- Axle for a ball bearing that presses welding wire into a drive roll.
- Datum: inner face of the lever that carries it. The lever is 9.5 mm thick, with a 7 mm H7 bore right through. The bore has a 0.5 mm lead-in at one end, 8 mm across at its mouth. The two levers of a machine are alike but face opposite ways, so one has the lead-in at the datum and the other at its outer face.
- On the pin sit a shim, 8 × 11 × 1 mm, and then a bearing, 8 × 22 × 7 mm. The bearing's inner ring is about 12 mm across at its face; the outer ring must turn freely.
- A gear turns 9.5 mm from the datum, so only 1.5 mm is free beyond the bearing.
- Radial load: 103 N at the middle of the bearing.
- The bearing must not walk off; the pin stays in the lever for life.
- Dry, with metal dust. 24 a year, two per machine.

With only 1.5 mm beyond the bearing, a clip or nut has no room. The pin has a solid head instead, 1.2 mm thick, which leaves 0.3 mm to the gear. At 10.5 mm across, the head touches only the inner ring.

The bearing goes on from the plain end, followed by the shim. The 8.005 mm seat is a light press in the bearing and 8 mm long, the sum of both. The 7.03 mm shank is then pressed through the lever's full 9.5 mm, and the step between the two diameters stops it at the right depth. In the lever with its lead-in at the datum, the mouth is as wide as the step, so there the head stops the pin, through the inner ring and the shim, at the same depth.

The load acts 4.5 mm from the lever, and 5 mm from where the bore grips behind a lead-in: 32 × 103 × 5 / (π × 7.03³) = 15 MPa, so strength doesn't govern. Stainless 303 turns easily and needs no plating that would upset the fits. The pin is turned from bar and parted off, and its head is then faced.

CAD program (FreeCAD, mm):

```python
"""Idler pin. Its plain end is at z = 0 and its head at the top; the datum, the lever's inner face, is at z = 9.5."""

import FreeCAD as App
import Part
from FreeCAD import Vector

LEAD_IN = 0.5
FEED_LEVER_T = 9.5

lead_in = Part.makeCone(7.03 / 2 - LEAD_IN, 7.03 / 2, LEAD_IN)
end = Part.makeCylinder(7.03 / 2, FEED_LEVER_T - LEAD_IN, Vector(0, 0, LEAD_IN))
body = Part.makeCylinder(8.005 / 2, 8, Vector(0, 0, FEED_LEVER_T))
head = Part.makeCylinder(10.5 / 2, 1.2 - 0.3, Vector(0, 0, FEED_LEVER_T + 8))
head_chamfer = Part.makeCone(10.5 / 2, 10.5 / 2 - 0.3, 0.3, Vector(0, 0, FEED_LEVER_T + 9.2 - 0.3))

pin = lead_in.multiFuse([end, body, head, head_chamfer]).removeSplitter()

result = pin
Part.show(result)
```
